- A steering actuator on a climbing robot has an eye at each end. This part is the pivot on which an eye swings.
- Datum: the mounting face of the frame, z = 0, on the pivot's axis.
- Eye: steel or aluminium, 16 mm outside, 8 mm bore, 6 mm thick, centred at z = 11.
- An M5 screw runs along the axis and clamps the part between the frame and a washer 10 mm across.
- The eye must stay free when the screw is tight.
- Load: 188 N across the axis, either way.
- Motion: up to 20 degrees each way, slowly.
- Water runs over the joint, and nobody greases it.
- Four a year.

The screw has to be tight while the eye stays loose, so the bush carries the clamping force past the eye. Its journal is 6.2 mm long for an eye of 6 mm, which leaves 0.2 mm of end play.

I turn it from aluminium 6061-T6 and have it hard anodised, with PTFE in the layer. That runs slowly against steel or aluminium in water without grease. Phosphor bronze would suit a stainless steel eye, but an aluminium eye wouldn't last on it: where both are wet, the bronze makes the aluminium corrode, and the oxide can jam a gap of 0.05 mm. The layer also insulates the bush from a steel eye, which would make bare aluminium corrode, so a bush that shows bright metal gets replaced. The layer is 0.025 mm thick and half of it grows outward, so I turn the journal to 7.925 mm. The screw gets 3 N·m and clamps with about 3 kN. That is 143 MPa on the 21 mm² of the journal's end, and the alloy yields at 240 MPa. The pressure is low: 188 N on 8 × 6 mm is 3.9 MPa.

The journal measures 7.95 mm in the 8 mm eye. Below it a collar, 12 mm across and 8 mm high, holds the eye at its height over the frame and gives it a shoulder to rest on. The washer keeps it on at the other end.

A 5.2 mm bore fits the M5 screw closely and leaves a wall of almost 1.4 mm in the journal. A 0.3 mm chamfer helps the eye on.

The model, in FreeCAD:

```python
"""Eye bush."""

import FreeCAD as App
import Part
from FreeCAD import Vector

OUTER_Z = 192
STEER_Z = 181
STEER_EYE_T = 6
STEER_PIN = 8
BUSH_D, BUSH_L, BUSH_BORE, BUSH_JOURNAL = 12, 6.2, 5.2, STEER_PIN - 0.05  # over the anodised layer
BUSH_COLLAR = OUTER_Z - STEER_Z - STEER_EYE_T / 2


def bush_section():
    journal, top, c = BUSH_JOURNAL / 2, BUSH_COLLAR + BUSH_L, 0.3
    return [(BUSH_BORE / 2, 0), (BUSH_D / 2, 0), (BUSH_D / 2, BUSH_COLLAR), (journal, BUSH_COLLAR), (journal, top - c), (journal - c, top), (BUSH_BORE / 2, top)]


points = [Vector(x, 0, z) for x, z in bush_section()]
section = Part.Face(Part.makePolygon(points + points[:1]))
body = section.revolve(Vector(0, 0, 0), Vector(0, 0, 1), 360)

result = body
Part.show(result)
```
